The cover of an oil-filled transformer is bolted down on a rubber cord, 10 wide and 8 high. The cord must end up 6 high however hard the bolts are drawn. Design the spacer that sets this along a long side; each transformer has two, so 1000 a year.

Measure from the bolt row and from mid-length. Thirteen M10 bolts stand at a pitch of 90, the middle one at mid-length. The cord's outer edge lies 14 inside the row. Below is an S235 rim that ends 20 outside the row and 555 from mid-length. Above, the cover's underside is flat to 16.5 outside the row and 556.5 from mid-length. The short sides have their own spacers, which end 12 inside the row.

It stands outdoors in rain. An inner fault lifts the cover with 0.6 kN a bolt.

The gasket needs a hard stop that the bolts clamp, so this is a bar with the bolts passing through it. S235 flat bar suits: it welds to the rim, and a straight piece only has to be sawn and drilled. Bare, it would rust in the rain, so it is painted with the tank after welding.

- **Thickness 6:** this is the height left for the rubber, a squeeze of 25%.
- **Width 25:** the inner edge lies 12 inside the bolt row, which leaves 2 to the cord. Pressed to 6, the cord spreads to 80 / 6 = 13.3, or 1.7 a side, so it has room. The cord still lies close to the bolts, where it bends the cover least. The outer edge lies 13 outside the row and leaves 7 of rim for stitch welds.
- **Length 1110:** the ends are flush with the rim's, and the corner bolts are clamped too.
- **Holes 12:** 1 mm of play round each bolt takes up pitch errors along a row of thirteen.

CAD program (build123d, mm):

```python
"""Long stop bar. It lies on the rim at z = 0, with +y outward; y = 0 is its centre line, 0.5 outside the bolt row."""

from build123d import *

WALL_X = 505
RIM_W = 50
BOLTS_X, BOLT_PITCH_X = 13, 90
BOLTS_Y, BOLT_PITCH_Y = 7, 100
BOLT_HOLE = 12
STOP_T, STOP_W, STOP_EDGE = 6, 25, 12  # the bolts clamp the stop bars, which leave the gasket a quarter squeezed
BOLT_X, BOLT_Y = BOLT_PITCH_X * (BOLTS_X - 1) / 2, BOLT_PITCH_Y * (BOLTS_Y - 1) / 2
STOP_X, STOP_Y = (bolts - STOP_EDGE + STOP_W / 2 for bolts in (BOLT_X, BOLT_Y))
COVER_BOLTS = [(BOLT_PITCH_X * i - BOLT_X, BOLT_PITCH_Y * j - BOLT_Y) for i in range(BOLTS_X) for j in range(BOLTS_Y) if i in (0, BOLTS_X - 1) or j in (0, BOLTS_Y - 1)]


def flat(length, width, thickness, holes=()):
    """A bar or board on z = 0, with holes (x, y, d)."""
    with BuildPart() as part:
        with BuildSketch():
            Rectangle(length, width)
            for x, y, d in holes:
                with Locations((x, y)):
                    Circle(d / 2, mode=Mode.SUBTRACT)
        extrude(amount=thickness)
    return part.part


middle = STOP_Y
width = STOP_W
thickness = STOP_T

result = flat(2 * (WALL_X + RIM_W), width, thickness, [(x, y - middle, BOLT_HOLE) for x, y in COVER_BOLTS if y == BOLT_Y])
```
